The drive wheel of a small rubber track is split at the track's mid-plane into two identical pieces. Design that piece.

- Track: 30 mm pitch, its cord line 3 mm outside the belt's inner face. One wheel turn must lay 480 mm.
- Its lugs are 9 mm high. They measure 20 mm across and 16 mm along the belt at the root, 16 × 8 mm at the tip.
- Hub: a 27.9 mm boss. Flange and end cap, both 58 mm in diameter, close to 14.9 mm apart and must pinch the pair by 0.1 mm.
- On a 44 mm circle the hub has two 8 mm dowels, opposite each other, and four M6 screws at 45° to them.
- Loads: 17.9 N m either way; 750 N radially in a kerb strike.
- Mud and grit get in and must get out again.
- Tooling money is short; 600 pieces a year.

480 mm a turn at 30 mm pitch means 16 gaps. The cord line then has a diameter of 152.8 mm, and the wheel 146.8 mm.

I turn the piece from HDPE rod, which does not rust and needs no mould. The hollow under the rim is turned first. Then the piece is turned over, and the split face is turned, the gaps milled and the holes drilled in a second set-up. The web is 7.5 mm thick, so two make 15.0 mm and are pinched by the 0.1 mm asked.

Each gap is 11 mm deep from the split, 22 mm for the pair, 1 mm clear of a lug on each side. Its flanks open outward by 10° and then flare, so that an entering lug does not catch. The root lies well below the lug's tip. Under the 28 mm wide rim the gap is open sideways, and dirt is pushed out there.

Holes and gaps are symmetric about one diameter, so the piece turned over lines up with its twin. The dowels carry 17,920 / 44 = 407 N each, about 4 MPa on the plastic.

The part in CadQuery (millimetres):

```python
"""Sprocket half. Two halves meet at z = 0: a toothed disc between two rims that carry and guide the belt. The gaps are open under the rims, where dirt leaves."""

import math
import cadquery as cq

CLEAR = {3: 3.4, 4: 4.5, 5: 5.5, 6: 6.6}  # clearance holes, ISO 273
STOUT_DOWEL_D = 8
LEAD_IN = 0.5
TRACK_PITCH = 30
TEETH = 16
BELT_T = 6
PITCH_R = TEETH * TRACK_PITCH / (2 * math.pi)
WHEEL_D = 2 * PITCH_R - BELT_T
LUG_W = 20
GROOVE_W = LUG_W + 2
HUB_BOSS_D = 28
HUB_PCD = 44
WHEEL_W, SPROCKET_WEB, SPROCKET_RIM_D, SPROCKET_DISC_D, TOOTH_T = 56, 7.5, 132, 96, 10
GAP_PCD, GAP_R, GAP_FLANK, GAP_FLARE, TOOTH_TIP, TOOTH_TIP_R = 116, 5.5, 10, 50, 1, 3  # they clear the path of an entering lug


def circle_of(count, pcd, start=0):
    """Points evenly spaced on a circle."""
    return [(pcd / 2 * math.cos(a), pcd / 2 * math.sin(a)) for a in (math.radians(start + 360 * k / count) for k in range(count))]


HUB_SCREWS = circle_of(4, HUB_PCD, 45)
HUB_DOWELS = circle_of(2, HUB_PCD, 90)


def chamfered(corners):
    """The points (diameter, z) of a turned outline; a third number chamfers that corner."""
    points = []
    for k, (d, z, *chamfer_size) in enumerate(corners):
        if not chamfer_size:
            points.append((d, z))
            continue
        for other in (corners[k - 1], corners[(k + 1) % len(corners)]):
            share = chamfer_size[0] / math.hypot((other[0] - d) / 2, other[1] - z)
            points.append((d + (other[0] - d) * share, z + (other[1] - z) * share))
    return points


def turned(corners):
    """A turned piece, revolved about Z."""
    outline = [(d / 2, z) for d, z in chamfered(corners)]
    return cq.Workplane("XZ").polyline(outline).close().revolve(360, (0, 0), (0, 1))


SPROCKET_SECTION = [
    (HUB_BOSS_D, 0, LEAD_IN), (WHEEL_D, 0), (WHEEL_D, WHEEL_W / 2, 1.5), (SPROCKET_RIM_D, WHEEL_W / 2, 1), (SPROCKET_RIM_D, TOOTH_T),
    (SPROCKET_DISC_D, TOOTH_T), (SPROCKET_DISC_D - 2 * (TOOTH_T - SPROCKET_WEB), SPROCKET_WEB), (HUB_BOSS_D, SPROCKET_WEB, LEAD_IN),
]


def tooth_gap():
    """The gap for one lug, on +X: a round root, flanks that widen outward, and rounded tips; it runs out past the rim."""
    flank, flare, run_out = math.radians(GAP_FLANK), math.radians(GAP_FLARE), 7
    root = (GAP_PCD / 2 - GAP_R * math.sin(flank), GAP_R * math.cos(flank))
    tip = (WHEEL_D / 2 - TOOTH_TIP, root[1] + (WHEEL_D / 2 - TOOTH_TIP - root[0]) * math.tan(flank))
    end = (tip[0] + run_out, tip[1] + run_out * math.tan(flare))
    return (
        cq.Workplane("XY")
        .moveTo(*root)
        .lineTo(*tip)
        .lineTo(*end)
        .lineTo(end[0], -end[1])
        .lineTo(tip[0], -tip[1])
        .lineTo(root[0], -root[1])
        .threePointArc((GAP_PCD / 2 - GAP_R, 0), root)
        .close()
        .extrude(GROOVE_W / 2)
        .edges("|Z")
        .filter(lambda e: abs(e.Center().x - tip[0]) < 0.01)
        .fillet(TOOTH_TIP_R)
    )


gap = tooth_gap()
half = turned(SPROCKET_SECTION)
for k in range(TEETH):
    half = half.cut(gap.rotate((0, 0, 0), (0, 0, 1), 360 * k / TEETH))

result = (
    half.faces("<Z")
    .workplane(origin=(0, 0, 0))
    .pushPoints(HUB_SCREWS)
    .hole(CLEAR[6])
    .pushPoints(HUB_DOWELS)
    .hole(STOUT_DOWEL_D)  # the dowels carry the torque
)
```
